Design the frame of the first of two 40 mm fans that stand back to back. Depth counts from their joint face; the inlet face is at 28. y and z start at the axis.

- Joint: four bushes on a 32 square, shank 4.7, head 7 with a flat 2.4 from its centre on the side toward the axis, clamp 3.5 of each frame.
- Inlet face: 40 square, 3.5 holes on a 32 square. A connector's hollow dowels, 5 x 1.5, enter at (y, z) = (16, ±16).
- Motor: 8 mm spigot from depth 0.6 to 6, with a flat at y = -3.5; a 20 mm board rests at 6. It is bonded in.
- Impeller blades: radius 18.1, depth 7.5 to 24.5, at 15,800 rpm. The motor must not rock at that frequency.
- Leads: four of 0.8 mm leave the board at radius 7.5 and run to the connector on the +y side, joined by four from the other fan.

Bay 41 square, air 55 °C, V-0. 200,000 a year.

Stiffness when warm decides the material: PBT-GF30 V0, injection moulded.

The motor sits in a cup 22 mm across on three webs, all 6 mm deep. 15,800 rpm is 263 Hz; I estimate the rocking mode at about 410 Hz when hot, to be tested. The cup is hollowed between ribs to keep its walls at 1 to 1.6 mm, and 2.1 mm behind the socket's flat. Its socket is 8.12 mm with a flat, which leaves a film for the bond and takes the torque.

The bore starts at 18.5 mm radius and opens with its draft, so the tip gap is 0.4 to 0.6 mm. Round it the tube is 1.1 to 1.5 mm thick. Between the flanges the corners are hollow, which saves material and makes room for the bushes, and costs four slides in the mould.

One web is widened to 4.4 mm with a channel for the leads. They then pass a notch in the joint flange and slip through a slit in the end flange, under a lip.

CAD program (CadQuery, mm):

```python
"""Inlet frame; x = 0 is the joint face, and depth runs toward -x."""

import cadquery as cq
from math import cos, radians, sin, sqrt, tan

DRAFT, PLAY = 0.6, 0.2
SLOPE = tan(radians(DRAFT))
FAN, FAN_R, FAN_L, HOLES, HOLE_D = 40, 3.5, 28, 32, 3.5
END_FLANGE, MID_FLANGE, FLANGE_LEAN, PAD_W = 4, 3.5, 0.15, 11
TUBE_R, TUBE_STEP, FLARE_R, FLARE_L = 19.7, 0.4, 20.8, 3
BORE_R, BELL_R, BELL_L = 18.5, 19.3, 2
SEAT_R, SEAT_H, SEAT_WALL, WEBS, WEB_T = 11, 6, 1.2, 3, 1.6
COLLAR_R, RIBS, RIB_T, GATE_WELL = 5.6, 6, 1, 0.6
LEAD_ANGLE, CHANNEL_W, CHANNEL_H, LEAD_HOLE_R = -25, 2.2, 1.8, 7.5
NOTCH_W, SLIT_W, LIP_T = 7, 2.8, 0.9
DOWEL_D = 5
DOWEL_L = 1.5
BUSH_D = 4.7
SPIGOT_D = 8
SPIGOT_FLAT = 3.5
BOND = 0.12
CORNERS = [(y * HOLES / 2, z * HOLES / 2) for y in (1, -1) for z in (1, -1)]
PLUG_CORNERS = CORNERS[:2]


def polar(r, angle):
    return r * cos(radians(angle)), r * sin(radians(angle))


# planes with x along the leads: the joint face looks into the frame, the seat's top looks back at the joint
lead_dir = (0, *polar(1, LEAD_ANGLE))
joint = cq.Plane(origin=(0, 0, 0), xDir=lead_dir, normal=(-1, 0, 0))
top = cq.Plane(origin=(-SEAT_H, 0, 0), xDir=lead_dir, normal=(1, 0, 0))


def waist():
    """The four hollow corners between a frame's flanges."""
    inner, outer, end, reach = TUBE_R, TUBE_R + TUBE_STEP, FAN_L - END_FLANGE, 29
    return (
        cq.Workplane("XY")
        .polyline([(-x, r) for x, r in [
            (MID_FLANGE, inner), (FAN_L / 2, inner), (FAN_L / 2, outer), (end - FLARE_L, outer),
            (end, FLARE_R), (end + FLANGE_LEAN, reach), (MID_FLANGE - FLANGE_LEAN, reach)]])
        .close()
        .revolve(360, (0, 0, 0), (1, 0, 0))
        .cut(cq.Workplane("XY").box(2 * FAN_L, PAD_W, 2 * FAN))
        .cut(cq.Workplane("XY").box(2 * FAN_L, 2 * FAN, PAD_W))
    )


def motor_seat():
    """Ribbed cup on three deep webs; its collar takes the motor's spigot, and the wide web the leads"""
    web_l = BORE_R + 0.5
    seat = (
        cq.Workplane(top)
        .circle(SEAT_R)
        .extrude(SEAT_H, taper=DRAFT)
        .polarArray(0.75 * web_l, 0, 360, WEBS)
        .rect(web_l / 2, WEB_T)
        .extrude(SEAT_H, taper=DRAFT)
        .pushPoints([(web_l / 2, 0)])
        .rect(web_l, CHANNEL_W + 2.2)
        .extrude(SEAT_H, taper=DRAFT)
    )

    # pockets in the cup, and in the wide web
    depth = SEAT_H - SEAT_WALL
    cup = cq.Workplane(joint).circle(SEAT_R - SEAT_WALL).extrude(depth, taper=DRAFT)
    channel = (
        cq.Workplane(joint)
        .center((SEAT_R + BORE_R) / 2, 0)
        .rect(BORE_R - SEAT_R, CHANNEL_W)
        .extrude(depth, taper=DRAFT)
    )
    seat = seat.cut(cup).cut(channel)

    # collar and ribs, thicker at the floor; no rib stands in the leads' way
    floor = cq.Workplane(top).workplane(offset=SEAT_WALL)
    rib_l, pitch = SEAT_R - SEAT_WALL / 2, 360 / RIBS
    collar = floor.circle(COLLAR_R + SLOPE * depth).extrude(depth, taper=DRAFT)
    ribs = (
        floor.polarArray(0.6 * rib_l, pitch, 360 - 2 * pitch, RIBS - 1)
        .rect(0.8 * rib_l, RIB_T + 2 * SLOPE * depth)
        .extrude(depth, taper=DRAFT)
    )
    seat = seat.union(collar.union(ribs))

    # collar and ribs stand back, so that the gate's stub clears the other frame
    seat = seat.cut(cq.Workplane(joint).circle(SEAT_R - SEAT_WALL + 0.15).extrude(GATE_WELL))

    # socket with a flat, and the leads' hole
    socket_r, flat = (SPIGOT_D + BOND) / 2, SPIGOT_FLAT + BOND / 2
    half = sqrt(socket_r**2 - flat**2)
    socket = (
        cq.Workplane("YZ")
        .moveTo(-flat, half)
        .threePointArc((socket_r, 0), (-flat, -half))
        .close()
        .extrude(-SEAT_H)
    )
    lead_hole = cq.Workplane(joint).center(LEAD_HOLE_R, 0).circle(CHANNEL_W * 0.7).extrude(SEAT_H)
    return seat.cut(socket).cut(lead_hole)


frame = (
    cq.Workplane("YZ")
    .rect(FAN, FAN)
    .extrude(-FAN_L)
    .edges("|X")
    .fillet(FAN_R)
    .cut(waist())
)

# bore and bell mouth
bore = (
    cq.Workplane("XY")
    .polyline([(-x, r) for x, r in [
        (0, 0), (0, BORE_R + SLOPE * SEAT_H), (SEAT_H, BORE_R),
        (FAN_L - BELL_L, BORE_R + SLOPE * (FAN_L - BELL_L - SEAT_H)),
        (FAN_L, BELL_R), (FAN_L, 0)]])
    .close()
    .revolve(360, (0, 0, 0), (1, 0, 0))
)
frame = frame.cut(bore).union(motor_seat())

# the leads' channel
frame = frame.cut(
    cq.Workplane(joint)
    .center(FAN / 2 - 3, 0)
    .rect(FAN / 2 - 2, CHANNEL_W + 0.1)
    .extrude(CHANNEL_H)
)

# middle flange: holes for the bushes, notch for the leads
mid_depth = MID_FLANGE + FLARE_L
notch = (
    cq.Workplane("YZ")
    .center(FAN / 2, -(PAD_W + NOTCH_W) / 2)
    .rect(FAN / 2, NOTCH_W)
    .extrude(-mid_depth)
    .cut(cq.Workplane("YZ").circle(TUBE_R).extrude(-mid_depth))
)
bushes = cq.Workplane("YZ").pushPoints(CORNERS).circle((BUSH_D + PLAY) / 2).extrude(-mid_depth)
frame = frame.cut(notch).cut(bushes)

# end flange: the leads slip through a slit and lie under a lip
end = cq.Workplane("YZ", origin=(-FAN_L, 0, 0))
end_depth = END_FLANGE + FLARE_L
slit = (
    end.pushPoints([(FAN / 2 - LIP_T - FAN / 8, -(PAD_W + NOTCH_W) / 2)])
    .rect(FAN / 4, NOTCH_W)
    .extrude(end_depth)
    .union(
        end.pushPoints([(FAN / 2, -(PAD_W + SLIT_W) / 2)])
        .rect(FAN / 4, SLIT_W)
        .extrude(end_depth)
    )
    .cut(end.circle(TUBE_R + TUBE_STEP).extrude(end_depth))
)
holes = end.pushPoints(CORNERS).circle(HOLE_D / 2).extrude(end_depth)
frame = frame.cut(slit).cut(holes)

# seats for the dowels
frame = frame.cut(
    end.pushPoints(PLUG_CORNERS).circle((DOWEL_D + PLAY) / 2).extrude(DOWEL_L + PLAY)
)

result = frame
```
